The robot's head shifts sideways on two level steel bars, each 20 mm thick. A saddle plate in front of the bars and a keeper behind them grip each bar, and this part joins the two past the bar's outer edge.

Pads run on all sides. The saddle's stand out 4.8 mm; the keeper's stand out 4.8 on 2 mm of shims; allow 0.4 mm of play in all. This part carries two more pads, at x = ±103 from the saddle's middle, which run on the bar's edge. They have 14 mm pegs, 9 long, and wear out.

Four M12 screws at x = ±25 and ±70 pass through keeper and part into the saddle. The saddle must travel 800 mm between end plates 1,040 apart. In the worst case one edge pad carries 14 kN. Muddy water reaches everything. Each machine has two: 50 a year.

The depth follows from the stack: 20 + 4.8 + 6.8 + 0.4 = 32 mm between saddle and keeper. Bright square bar of 32 mm has true faces as delivered, so I only saw, drill and ream it. S355 serves.

The length is 1,040 − 800 = 240 mm; anything longer would cost travel.

A pad at 103 overhangs the last screw at 70 by 33 mm, so 14 kN bends the bar with 462 N m. At the screw hole the section modulus is still about 5,050 mm³, which gives 91 MPa.

The screw holes are 13.5 mm. The pads' holes cross them at right angles, with about 19 mm of steel between neighbours. I ream those at 14 mm for a press fit on the pegs and take them right through, so that a worn pad can be driven out from the other side.

With screws alone, the part would slip on the saddle. In 13.5 mm holes they hold it by friction alone: with 42 kN of preload (class 8.8) and a friction of 0.15, 6.3 kN each. Against a load out at 103 mm the farthest screw pulls the wrong way, so the four hold only 6.3 + 6.3 + 3.1 − 6.3 = 9.4 kN, not 14. So two hardened 10 mm dowels sit between the screws, at x = ±47.5, with about 11 mm of steel to the screw holes. Even without friction the nearer dowel then takes 22 kN, about 280 MPa in shear, and the bar sees 147 MPa at its hole; both bear that. Their holes are reamed through saddle and part together, once the play on the bar is set and the screws are tight, and before the rotator covers the saddle. I ask the saddle's designer for the same two 10 mm holes at each of the two parts, right through the plate. The dowels are 50 mm long: 32 in this part, up to the keeper, and 18 in the saddle. They have a tapped hole in the end at the keeper: to change a pad, one takes the keeper off and draws them out by it, with the rotator left in place.

The model, in FreeCAD:

```python
"""Saddle block. Along x, the keeper's screws and the dowels along y, its pads below."""

import FreeCAD as App
import Part
from FreeCAD import Vector

SIDES = RIGHT, LEFT = 1, -1
CLEAR = {4: 4.5, 5: 5.5, 6: 6.6, 8: 9, 10: 11, 12: 13.5, 16: 17.5, 20: 20.5}
PAD_PEG = 14
PAD_GAP = 5
SHIM_T = 1  # two lie under each of the keeper's pads, chosen at assembly
SHIFT_BAR = (20, 80)
SADDLE_W = 240
SADDLE_BLOCK = SHIFT_BAR[0] + 2 * (PAD_GAP + SHIM_T)
SADDLE_PAD_X = 103
KEEPER_SCREW_X = (-70, -25, 25, 70)
DOWEL_D, DOWEL_X = 10, 47.5  # take the edge pads' load into the saddle; reamed together with it


def rod(d, start, end):
    """Part feature: a cylinder from start to end."""
    way = Vector(*end) - Vector(*start)
    return Part.makeCylinder(d / 2, way.Length, Vector(*start), way)


block = Part.makeBox(
    SADDLE_W, SADDLE_BLOCK, SADDLE_BLOCK, Vector(-SADDLE_W / 2, -SADDLE_BLOCK / 2, -SADDLE_BLOCK / 2)
)
bores = []
for x in KEEPER_SCREW_X:
    bores.append(rod(CLEAR[12], (x, -SADDLE_BLOCK, 0), (x, SADDLE_BLOCK, 0)))
for s in SIDES:
    bores.append(rod(DOWEL_D, (s * DOWEL_X, -SADDLE_BLOCK, 0), (s * DOWEL_X, SADDLE_BLOCK, 0)))
for s in SIDES:
    bores.append(rod(PAD_PEG, (s * SADDLE_PAD_X, 0, -SADDLE_BLOCK), (s * SADDLE_PAD_X, 0, SADDLE_BLOCK)))

result = block.cut(bores)
Part.show(result)
```
